The screw of a machine vise turns in an end wall. Its shoulder takes the closing thrust on the inside; a collar on the outside has to hold it the other way.

- The screw has an M16 x 1.5 thread that starts just inside the wall and runs 15 mm out of it. Beyond that comes a hexagon, 13.5 mm across its corners.
- The wall has a flat seat, 33 mm across, round a 17 mm bore.
- A handle socket ends 22 mm from the wall.
- End play must be set between 0.03 and 0.1 mm, stay set, and be adjustable again later without damage to the thread.
- Opening is light, but if the jaw jams, the pull can reach 32 kN.
- Coolant and chips. 5,000 a year.

End play of a few hundredths is set most simply by turning the collar on its thread and then locking it. Two radial M6 set screws, 120 degrees apart, do the locking. Brass tips keep them from bruising the thread.

The collar is 30 mm across, which fits the seat and leaves a 7 mm wall. That holds a 5 mm set screw and its 1 mm tip without anything standing out. It is 14 mm long, with about 12 mm of thread engaged. A jammed jaw then shears the thread with 32,000 / (π x 14 x 12 x 0.75) = 81 MPa, which C45 carries easily.

It is turned from bar, with the thread and the bearing face cut in one chucking so that the face runs square to the wall. The edges are chamfered 0.5 mm, and the steel is blackened.

CAD program (CadQuery, mm):

```python
"""Collar."""

import cadquery as cq

collar_d, collar_l, collar_edge = 30, 14, 0.5
collar_thread = 16
collar_screw_d, collar_screw_angles = 6, (30, 150)

collar = (
    cq.Workplane("XY")
    .circle(collar_d / 2)
    .circle(collar_thread / 2)
    .extrude(collar_l)
    .edges("%CIRCLE")
    .chamfer(collar_edge)
)

# radial screw holes, from the axis outwards
screw = (
    cq.Workplane("YZ", origin=(0, 0, collar_l / 2))
    .circle(collar_screw_d / 2)
    .extrude(collar_d)
)
for angle in collar_screw_angles:
    collar = collar.cut(screw.rotate((0, 0, 0), (0, 0, 1), angle))

result = collar
```
